This plate sits inside a rack actuator. It carries three gear pins, covers the rack and stops it at both ends. Datum: x from the housing's front face, y from its centre line, in mm.

- Post spigots, 4 mm: (12, -24.55), (12, 0.85), (100, -24.55), (100, 0.85), (20, 31), (100, 31), (7.8, ±31), (111, ±24).
- Gear pins, nominal 5, 4 and 3 mm: (40.56, -18.27), (53.49, -4.07), (49.08, 12.61).
- Roller pin, 3.95 mm: (30, -24).
- A pinion 16.6 mm across passes through at (30, 1.6).
- Screws with 5.5 mm heads pass at (68, ±24), (90, 24), (82, -24), (58.5, -22.5), (80, 22.5), (113.5, 0).
- Stop screw heads, 5.5 mm across, run along y = -13.7. Stop the front one at x = -0.75 and the rear one at x = 93.75, each with 750 N.
- Height available: 2.3 mm. Room: x 2.1 to 117.2, y ±38; at y = -13.7 a 7 mm opening leads out in front.
- 20,000 a year.

The plate is loaded in its own plane, by the stops and by the pins, so flat sheet is enough. I take 2 mm S355, pierced and blanked in one die, then blackened.

The front stop is a tongue 6 mm wide that reaches out through the opening. At 750 N it carries 750/(6 × 2) = 63 N/mm². The rear stop is the end of a slot 6.5 mm wide, which widens to a 12 mm funnel at the plate's edge so that the screw head finds its way in.

The gear pins' holes are reamed to nominal size, because they set the gears' centres. The roller pin's hole is 4.1 mm, so its tip drops in easily. The pinion gets an 18 mm hole, 0.7 mm clear all round. Screw heads pass through 6.5 mm holes, except the rearmost, where the plate's edge steps back to x = 110.

CAD program (FreeCAD, mm):

```python
"""Middle plate. It carries the gear pins and roofs the rack; its tongue and the end of its slot are the rack's end stops."""

import math
import FreeCAD as App
import Part
from FreeCAD import Vector


def polar(centre, radius, angle):
    return (centre[0] + radius * math.cos(math.radians(angle)), centre[1] + radius * math.sin(math.radians(angle)))


def both_sides(half):
    """A closed outline from its +y half."""
    return half + [(x, -y, *r) for x, y, *r in reversed(half)]


STROKE = 300
STROKE_OUT = 42.5
RACK_X = -32 - STROKE_OUT
RACK_MODULE = 1
BACK_Y = -19
TIP_Y = -4.7
PITCH_Y = TIP_Y - RACK_MODULE
STOP_Y = -13.7
STOP_FIRST = 28.5
STOP_PITCH = 20
STOP_COUNT = 21
STOP_HEAD = 5.5
PLATE_T = 2
FRONT_STOP = RACK_X + STROKE_OUT + STOP_FIRST + STOP_HEAD / 2
REAR_STOP = FRONT_STOP + (STOP_COUNT - 1) * STOP_PITCH - STOP_HEAD - STROKE
STOP_WAY, STOP_MOUTH = 6.5, 12  # widths of the rear screw head's way and of its funnel
MID_OUTLINE = [(2.8, 37, 2), (2.8, STOP_Y + 3, 1), (FRONT_STOP, STOP_Y + 3, 1), (FRONT_STOP, STOP_Y - 3, 1), (2.8, STOP_Y - 3, 1), (2.8, -37, 2), (116, -37, 2),
               (116, STOP_Y - STOP_MOUTH / 2, 1), (108, STOP_Y - STOP_WAY / 2, 2), (REAR_STOP, STOP_Y - STOP_WAY / 2, 2.7), (REAR_STOP, STOP_Y + STOP_WAY / 2, 2.7),
               (102, STOP_Y + STOP_WAY / 2, 2), (110, STOP_Y + STOP_MOUTH / 2, 1), (110, 6, 2), (116, 12, 2), (116, 37, 2)]
SPIGOT_D = 4
GUIDE_X = (12, 100)
GUIDE_W = 10.8
GUIDE_PLAY = 0.15
GUIDE_POST_Y = (BACK_Y - GUIDE_PLAY - GUIDE_W / 2, TIP_Y + GUIDE_PLAY + GUIDE_W / 2)
LOWER_POSTS = [(x, y) for x in GUIDE_X for y in GUIDE_POST_Y] + [(20, 31), (100, 31)]
UPPER_POSTS = both_sides([(7.8, 31), (111, 24)])
MODULE_SCREWS = [(68, 24), (90, 24), (82, -24), (68, -24)]
COVER_SCREWS = [(58.5, -22.5), (80, 22.5), (113.5, 0)]
ACCESS_HOLE = 6.5
RACK_PINION, RACK_SHIFT = 14, 0.3
STAGES = [(1, 11, 34), (0.6, 14, 50), (0.5, 15, 54), (0.5, 15, 44), (0.5, 16, 42), (0.5, 18, 46), (0.5, 16, 48)]  # 2346 : 1 in all
STAGE_WAY = [-62, 47.7, 104.8, 0, -45, 10, 30]  # direction from the wheel's axis to its pinion's
AXES = [(30, PITCH_Y + RACK_MODULE * (RACK_PINION / 2 + RACK_SHIFT))]
for (module, pinion_teeth, wheel_teeth), way in zip(STAGES, STAGE_WAY):
    AXES.append(polar(AXES[-1], module * (pinion_teeth + wheel_teeth) / 2, way))
OUTPUT, SECOND, THIRD, FOURTH = AXES[:4]
PIN_D = {SECOND: 5, THIRD: 4, FOURTH: 3}
ROLLER_D = 10
ROLLER_SPIGOT = 4
ROLLER = (OUTPUT[0], BACK_Y - ROLLER_D / 2)
PINION_HOLE = 18


def outline(points):
    """A polygon; the third number rounds that corner."""
    corners = [Vector(x, y, 0) for x, y, radius in points]
    arcs = []
    for i, corner in enumerate(corners):
        radius = points[i][2]
        back = (corners[i - 1] - corner).normalize()
        ahead = (corners[(i + 1) % len(corners)] - corner).normalize()
        half = back.getAngle(ahead) / 2
        reach = radius / math.tan(half)
        middle = corner + (back + ahead).normalize() * (radius / math.sin(half) - radius)
        arcs.append((corner + back * reach, middle, corner + ahead * reach))
    edges = []
    for i, (start, middle, end) in enumerate(arcs):
        edges.append(Part.Arc(start, middle, end).toShape())
        edges.append(Part.LineSegment(end, arcs[(i + 1) % len(arcs)][0]).toShape())
    return Part.Face(Part.Wire(edges))


MID_PIERCED = [(place, SPIGOT_D) for place in LOWER_POSTS + UPPER_POSTS] + [(OUTPUT, PINION_HOLE)] + [(place, ACCESS_HOLE) for place in MODULE_SCREWS + COVER_SCREWS[:2]]
PIN_HOLES = list(PIN_D.items())
MID_REAMED = PIN_HOLES + [(ROLLER, ROLLER_SPIGOT + 0.1)]

plate = outline(MID_OUTLINE).extrude(Vector(0, 0, PLATE_T))
for place, d in MID_PIERCED + MID_REAMED:
    plate = plate.cut(Part.makeCylinder(d / 2, PLATE_T, Vector(place[0], place[1], 0)))

result = plate
Part.show(result)
```
